The last link between a palletizing robot's wrist and its gripper: a flange that turns with the wrist reducer's output. The datum is the output face, looking down.

- Upward it meets the reducer: centring bore 20 mm, 4 mm deep, and six M6 threads on a 34 mm circle, 12 mm deep.
- Downward it offers ISO 9409-1-80-6-M8: outside 100 mm, six M8 threads on 80 mm, a centring recess of 50 mm and an 8 mm dowel hole. Mating spigots stand 4 mm high.
- To set the axis to zero, a 6 mm pin comes down from the wrist at a radius of 50 mm and must lock the flange's angle.
- It carries 500 N downward, 155 N m of tilting in a fast swing and 73 N m of drive torque.
- Grippers are changed on site, so the threads see repeated use.
- 300 robots a year, one flange each.

Repeated gripper changes call for steel threads, and the round standard face for a lathe. The flange is turned from C45 and blackened, which leaves the fits nearly unchanged.

It is 17 mm thick, so the M8 threads run over twice their diameter. The standard's 50 mm recess is 6 mm deep and clears a 4 mm spigot.

The M6 screws to the reducer sit inside that recess, their heads sunk another 6 mm, so the gripper's face stays free. Under each head remain 5 mm of steel. With some 13 kN each and friction of 0.1, six of them hold 6 × 13,000 × 0.1 × 0.017 = 133 N m, against 73. Tilting adds about 3 kN to the most loaded screw.

A 3 mm spigot centres the flange in the reducer. The zero pin drops into a half-round notch at the rim, 8 mm deep, in line with the dowel.

The model, in build123d:

```python
"""Tool flange. Z points up along its axis and counts from the height of the wrist's pivot: the output face lies at -77, the gripper's face at -94."""

import math
from build123d import *

PLAY = 0.02  # off a spigot or pin that slides into its seat
LEAD_IN = 0.5
SEAL_SLOPE = 20  # of every lead-in that a seal's lip, its rim or an O-ring passes, DIN 3760 and 3771
ZERO_D = 6
NOTCH_DEPTH = 8
OUTPUT_Y, OUTPUT_PCD, FLANGE_Y = -77, 34, -94
FLANGE_D, FLANGE_PCD, FLANGE_RECESS, RECESS_DEPTH, FLANGE_DOWEL = 100, 80, 50, 6, 8  # ISO 9409-1-80-6-M8
THREAD = {3: (0.5, 2.5, 3.4, 6.5, 5.5, 2.5), 4: (0.7, 3.3, 4.5, 8, 7, 3), 5: (0.8, 4.2, 5.5, 10, 8.5, 4), 6: (1, 5, 6.6, 11, 10, 5), 8: (1.25, 6.8, 9, 15, 13, 6), 10: (1.5, 8.5, 11, 18, 16, 8), 12: (1.75, 10.2, 13.5, 20, 18, 10)}
SINKS = (Align.CENTER, Align.CENTER, Align.MAX)
FLIP = Rot(180, 0, 0)


def polar(r, angle, about=(0, 0)):
    return about[0] + r * math.cos(math.radians(angle)), about[1] + r * math.sin(math.radians(angle))


def circle_of(pcd, count, start=0, about=(0, 0)):
    return [polar(pcd / 2, start + 360 * k / count, about) for k in range(count)]


def on(points, z, frame=Location(), under=False):
    """Places on a face at height z that looks up, or down."""
    return [frame * Pos(x, y, z) * (FLIP if under else Location()) for x, y, *_ in points]


def bore(places, d, depth, lead_in=0.0):
    """A flat-bottomed hole under each place."""
    with Locations(*places):
        Cylinder(d / 2, depth, align=SINKS, mode=Mode.SUBTRACT)
        if lead_in:
            Cone(d / 2, d / 2 + lead_in, lead_in, align=SINKS, mode=Mode.SUBTRACT)


def clear(places, d, depth, sunk=0.0):
    """A clearance hole for a screw, counterbored by sunk."""
    bore(places, THREAD[d][2], depth)
    if sunk:
        bore(places, THREAD[d][3], sunk)


def outline(corners, z=0.0):
    """A polygon through corners (x, y, radius), anticlockwise."""
    spots, runs = [Vector(x, y, z) for x, y, _ in corners], []
    for k, p in enumerate(spots):
        a, b, r = (spots[k - 1] - p).normalized(), (spots[(k + 1) % len(spots)] - p).normalized(), corners[k][2]
        half = math.acos(a.dot(b)) / 2
        runs.append((p + a * (r / math.tan(half)), p + (a + b).normalized() * (r / math.sin(half) - r), p + b * (r / math.tan(half))))
    arcs = [Edge.make_three_point_arc(*run) for run, corner in zip(runs, corners) if corner[2]]
    return Face(Wire(arcs + [Edge.make_line(a[2], b[0]) for a, b in zip(runs, runs[1:] + runs[:1])]))


def revolved(corners):
    """A solid of revolution about Z from corners (r, z) or (r, z, fillet)."""
    return Solid.revolve(Plane.XZ.location * outline([(*c, 0)[:3] for c in corners]), 360, Axis.Z)


def flank(steps, outside=True):
    """Corners (r, z) of turned steps (diameter, from, to), with every outer edge chamfered. A fourth item gives the length of a seal's lead-in at each end."""
    sign, corners = 1 if outside else -1, []
    for k, (d, z0, z1, *noses) in enumerate(steps):
        for z, other, inward, nose in zip((z0, z1), (k - 1, k + 1), (1, -1), noses[0] if noses else (0, 0)):
            if 0 <= other < len(steps) and sign * (d - steps[other][0]) < 4 * LEAD_IN:
                corners.append((d / 2, z))
            else:
                rise, run = (nose * math.tan(math.radians(SEAL_SLOPE)), nose) if nose else (LEAD_IN, LEAD_IN)
                corners += [(d / 2 - sign * rise, z), (d / 2, z + inward * run)][::inward]
    return corners


def turned(outside, inside=()):
    """A turned body from its steps outside and inside; a bore that is shorter than the body is blind."""
    z0, z1 = outside[0][1], outside[-1][2]
    inner = flank(inside, False) if inside else []
    if not inside or inside[0][1] > z0:
        inner = [(0, z0)] + ([(0, inside[0][1]), (inside[0][0] / 2, inside[0][1])] + inner[2:] if inside else [])
    if not inside or inside[-1][2] < z1:
        inner = (inner[:-2] + [(inside[-1][0] / 2, inside[-1][2]), (0, inside[-1][2])] if inside else inner) + [(0, z1)]
    return revolved(flank(outside) + inner[::-1])


TOOL_FLANGE = [(FLANGE_D, FLANGE_Y, OUTPUT_Y), (20 - PLAY, OUTPUT_Y, OUTPUT_Y + 3)], [(FLANGE_RECESS, FLANGE_Y, FLANGE_Y + RECESS_DEPTH)]

with BuildPart() as flange:
    add(turned(*TOOL_FLANGE))
    clear(on(circle_of(OUTPUT_PCD, 6), FLANGE_Y + RECESS_DEPTH, under=True), 6, 11, 6)
    bore(on(circle_of(FLANGE_PCD, 6, 30), OUTPUT_Y), 8, OUTPUT_Y - FLANGE_Y)
    bore(on([(FLANGE_PCD / 2, 0)], OUTPUT_Y), FLANGE_DOWEL, OUTPUT_Y - FLANGE_Y)
    bore(on([(FLANGE_D / 2, 0)], OUTPUT_Y), ZERO_D, NOTCH_DEPTH)  # the zero pin's notch

result = flange.part
```
